Design the hand crank that turns the base of a toy robot arm, 100,000 a year, for indoor use by children.

It turns on a fixed vertical post. Heights are from the axis of the horizontal shaft that it drives. The post is 5 mm in diameter, with a seat at its foot at 4.0 and its top at 9.3. A 7 mm washer closes the top, and the crank must still turn freely.

The shaft carries a 16-tooth straight bevel gear, module 1.25 at 10 mm pitch radius, and the crank drives it 1:1 at right angles. The post stands in a round well 24.2 mm wide, whose rim is at 13.3.

The grip is a separate piece with a 5 mm bore, 9.5 deep, and reaches 5.2 mm outward from that bore's axis. Lever handles come within 24 mm of the crank's axis, at heights from 33.5 up, and the grip must pass inside them. The drive slips at about 5 N on the grip.

Arm, hub and gear teeth can be one ABS moulding, since 5 N on the grip is a light load. The mould parts under the arm, and the teeth draw downward.

The grip has to pass inside 24 mm. A throw of 17.5 mm puts its outer side at 22.7 mm. The arm's round end reaches 24.0 mm, but its top lies at 16.5, and so it passes 17 mm under the handles.

The bore is 5.2 mm, 0.2 mm over the post. Its upper face lies at 9.1, so the washer rests on the post and leaves 0.2 mm of end play. A conical dish above that face sinks washer and screw head below the top, and saves a thick lump over the teeth. Fourteen small ribs stand round it.

The arm is 3 mm thick, and its underside at 13.5 clears the well's rim by 0.2 mm. The grip's peg is an octagon, 5.25 mm across its corners and 9 mm long. The corners crush in the 5 mm bore and hold without a screw. A 2 mm hole from below cores the peg's root.

The part in build123d (millimetres):

```python
"""Crank."""

from math import acos, atan2, copysign, cos, degrees, pi, radians, sin, sqrt, tan
from build123d import *

DRAFT, FINE = tan(radians(1)), tan(radians(0.6))  # walls; ribs, bosses and deep cores
PLAY = 0.2  # on the diameter of a running fit
CRUSH = 0.25  # pressed pegs are polygons in round holes; their corners stand so much over on the diameter, and crush
BACKLASH = 0.2
SHAFT_Z = 13.5
CRANK_SEAT = 17.5
CRANK_TOP = 30
CRANK_THROW, CRANK_ANGLE, CRANK_POST, CRANK_POST_TOP, GRIP_PEG = 17.5, 160, 5, 22.8, 5
BEVEL_TEETH = 16
BEVEL_R = 10
BEVEL_TIP = 11
BEVEL_SMALL = 7
BEVEL_LARGE = 12.5
CORES = []  # every hollow of the piece being built, with the way its steel is drawn: the moulds are made from these


def ring(x, y, r):
    """A node of an outline that wraps round a circle; a plain node is a corner (x, y) or (x, y, fillet)."""
    return (x, y, r, "ring")


def disc(x, y, d):
    return [ring(x, y, d / 2)]


def rect(x0, y0, x1, y1, r=0):
    return [(x0, y0, r), (x1, y0, r), (x1, y1, r), (x0, y1, r)]


def polar(r, degrees, about=(0, 0)):
    return (about[0] + r * cos(radians(degrees)), about[1] + r * sin(radians(degrees)))


def outline(nodes, z=0, inset=0):
    """The lines and arcs through the nodes at height z, moved inward by inset."""
    if len(nodes) == 1:
        return [Edge.make_circle(nodes[0][2] - inset, Plane((*nodes[0][:2], z)))]
    if sum(a[0] * b[1] - b[0] * a[1] for a, b in zip(nodes, nodes[1:] + nodes[:1])) < 0:
        nodes = nodes[::-1]
    at, wrap = [complex(*n[:2]) for n in nodes], [n[2] if len(n) == 4 else 0 for n in nodes]
    ways = []
    for a, b, ra, rb in zip(at, at[1:] + at[:1], wrap, wrap[1:] + wrap[:1]):
        lean = (ra - rb) / abs(b - a)
        ways.append((b - a) / abs(b - a) * complex(sqrt(1 - lean * lean), lean))
    corners = []
    for n, p, r, u, v in zip(nodes, at, wrap, ways[-1:] + ways, ways):
        turn = atan2((v / u).imag, (v / u).real)
        if r:
            turn, centre, r = turn % copysign(2 * pi, r), p, r - inset
        else:
            r = copysign(max(n[2] - copysign(1, turn) * inset, 0.1), turn) if n[2:] and n[2] and abs(turn) > 0.01 else 0
            centre = p + u * complex(-tan(turn / 2), 1) * (r + inset)
        corners.append([Vector(q.real, q.imag, z) for q in (centre - 1j * r * u * complex(cos(turn * k), sin(turn * k)) for k in ((0, 0.5, 1) if r else (0,)))])
    edges = []
    for c, after in zip(corners, corners[1:] + corners[:1]):
        edges += [Edge.make_three_point_arc(*c)] if c[1:] else []
        edges.append(Edge.make_line(c[-1], after[0]))
    return edges


def flank(a, b):
    """The plane or cone between two edges."""
    if a.geom_type == GeomType.LINE:
        return Face(Wire.make_polygon([a @ 0, a @ 1, b @ 1, b @ 0]))
    if abs(a.arc_center.X - b.arc_center.X) + abs(a.arc_center.Y - b.arc_center.Y) > 1e-6:
        return Face.make_surface_from_curves(a, b)
    way = (a @ 0 - a.arc_center).cross(a % 0)
    return Face.revolve(Edge.make_line(a @ 0, b @ 0), degrees(a.length / a.radius), Axis(a.arc_center, (0, 0, copysign(1, way.Z))))


def lofted(nodes, levels):
    """A solid through the outline at each (z, inset)."""
    if len(nodes) == 1:
        x, y, r = nodes[0][:3]
        return Pos(x, y) * spun([(0, levels[0][0]), *((r - inset, z) for z, inset in levels), (0, levels[-1][0])])
    nodes = [n[:2] if len(n) == 3 and n[2] <= min(inset for _, inset in levels) else n for n in nodes]  # a wall swallows a smaller fillet
    rims = [outline(nodes, z, inset) for z, inset in levels]
    faces = [flank(a, b) for low, high in zip(rims, rims[1:]) for a, b in zip(low, high)]
    return Solid(Shell([Face(Wire(rims[0])), *faces, Face(Wire(rims[-1]))])).fix()


def drafted(nodes, z0, z1, edge=0, inset=0, slope=DRAFT):
    """The outline at z0, narrowing toward z1, where its edge is chamfered."""
    far = inset + slope * (abs(z1 - z0) - edge)
    return lofted(nodes, [(z0, inset), *([(z1 - copysign(edge, z1 - z0), far)] if edge else []), (z1, far + edge)])


def spun(profile, axis=Axis.Z):
    """A solid of revolution through (radius, place along the axis)."""
    order = {(0, 0, 1): lambda r, s: (r, 0, s), (1, 0, 0): lambda r, s: (s, r, 0), (0, 1, 0): lambda r, s: (r, s, 0)}[tuple(axis.direction)]
    return Solid.revolve(Face(Wire.make_polygon([axis.position + order(*p) for p in profile])), 360, axis)


def along(plane, nodes, a, b):
    """The outline, drawn on a plane, pushed without draft from a to b along its normal."""
    return plane * Solid.extrude(Face(Wire(outline(nodes, a))), (0, 0, b - a))


def core(solid, way):
    """Cuts a hollow whose steel is drawn along way: +Z and -Z are the mould's halves, any other a slide."""
    CORES.append((add(solid, mode=Mode.SUBTRACT).solids(), way))


def pad(nodes, z0, z1, edge=0, inset=0, slope=DRAFT):
    add(drafted(nodes, z0, z1, edge, inset, slope))


def pocket(nodes, z0, z1, edge=0, inset=0, slope=DRAFT):
    """A drafted hollow with its mouth at z0 and its floor at z1."""
    core(drafted(nodes, z0, z1, edge, inset, slope), "+Z" if z0 > z1 else "-Z")


def polygon(at, across, count, angle=0):
    """So far across its corners, of which one lies at angle."""
    return [polar(across / 2, angle + 360 * k / count, at) for k in range(count)]


def crush_peg(at, d, z0, z1, datum=None):
    """A peg that is pressed into a hole of diameter d; in a slot toward the datum, two corners lie across the slot."""
    angle = 90 + (degrees(atan2(datum[1] - at[1], datum[0] - at[0])) if datum else 0)
    pad(polygon(at, d + CRUSH, 6 if d < 3 else 8, angle), z0, z1, 0.3, slope=FINE * (abs(z1 - z0) > 3.05))


def hole(at, d, z0, z1):
    """A pin hole from z0 to z1; d at z1, and drafted if it is deep."""
    slope = FINE * (abs(z1 - z0) > 3.05)
    pocket(disc(*at, d + 2 * slope * abs(z1 - z0)), z0, z1, slope=slope)


def involute(teeth, module, phase=0, shift=0, count=None):
    """Points round a 20 degree spur gear with a tooth at phase degrees; count gives only that many teeth."""
    pitch = module * teeth / 2
    base, tip, root = pitch * cos(radians(20)), pitch + module * (1 + shift), pitch - module * (1.25 - shift)
    unwound = lambda r: sqrt(max((r / base) ** 2 - 1, 0)) - acos(min(base / r, 1))
    half = lambda r: degrees((module * (pi / 2 + 2 * shift * tan(radians(20))) - BACKLASH) / 2 / pitch + unwound(pitch) - unwound(r))
    low = max(base, root + 0.1)
    radii = [root, low, (2 * low + tip) / 3, (low + 2 * tip) / 3, tip]
    flank = [(r, -half(r)) for r in radii] + [(r, half(r)) for r in radii[::-1]]
    return [polar(r, phase + 360 * k / teeth + a) for k in range(count or teeth) for r, a in flank]


XZ = Plane(origin=(0, 0, 0), x_dir=(1, 0, 0), z_dir=(0, -1, 0))  # outlines in x and z; its normal is -y


def bevel_teeth(phase):
    """Straight bevel teeth for shafts at right angles, about z, with their apex at the origin."""
    cone, virtual, module = BEVEL_R * sqrt(2), BEVEL_TEETH * sqrt(2), 2 * BEVEL_R / BEVEL_TEETH
    tooth = [(sqrt(x * x + y * y), atan2(y, x)) for x, y in involute(virtual, module, count=1)]
    tooth = [tooth[k] for k in (0, 2, 4, 5, 7, 9)]
    rim = lambda z: [polar(z * r / (2 * cone - r), phase + 360 * k / BEVEL_TEETH + degrees(a) * sqrt(2)) for k in range(BEVEL_TEETH) for r, a in tooth]
    small, large = outline(rim(BEVEL_SMALL), BEVEL_SMALL), outline(rim(BEVEL_LARGE), BEVEL_LARGE)
    teeth = Solid(Shell([Face(Wire(small)), *(flank(a, b) for a, b in zip(small, large)), Face(Wire(large))])).fix()
    return teeth & drafted(disc(0, 0, 2 * BEVEL_TIP), BEVEL_LARGE + 1, 0, slope=FINE)


top = CRANK_TOP - SHAFT_Z
floor = CRANK_POST_TOP - SHAFT_Z - 0.2
rib = along(XZ, [(4.4, floor - 0.2), (6, floor - 0.2), (9.4, top - 1), (8.2, top - 1)], -1, 1) & drafted(rect(4, -0.6, 10, 0.6), floor - 0.2, top)
with BuildPart() as crank:
    pad([ring(0, 0, 14), ring(CRANK_THROW, 0, 6.5)], top - 3, top, 0.8)
    pad(disc(0, 0, 2 * BEVEL_TIP), top - 3, BEVEL_LARGE, slope=FINE)
    add(bevel_teeth(-CRANK_ANGLE + 90))
    pad(disc(0, 0, 8), BEVEL_SMALL, CRANK_SEAT - SHAFT_Z)
    core(spun([(0, floor), (5.4, floor), (9.5, top), (9.5, top + 1), (0, top + 1)]), "+Z")
    add([Rot(0, 0, 360 / 14 * k) * rib for k in range(14)])
    hole((0, 0), CRANK_POST + PLAY, CRANK_SEAT - SHAFT_Z, floor)
    crush_peg((CRANK_THROW, 0), GRIP_PEG, top, top + 9)
    pocket(disc(CRANK_THROW, 0, 2), top - 3, top + 4)

result = crank.part
```
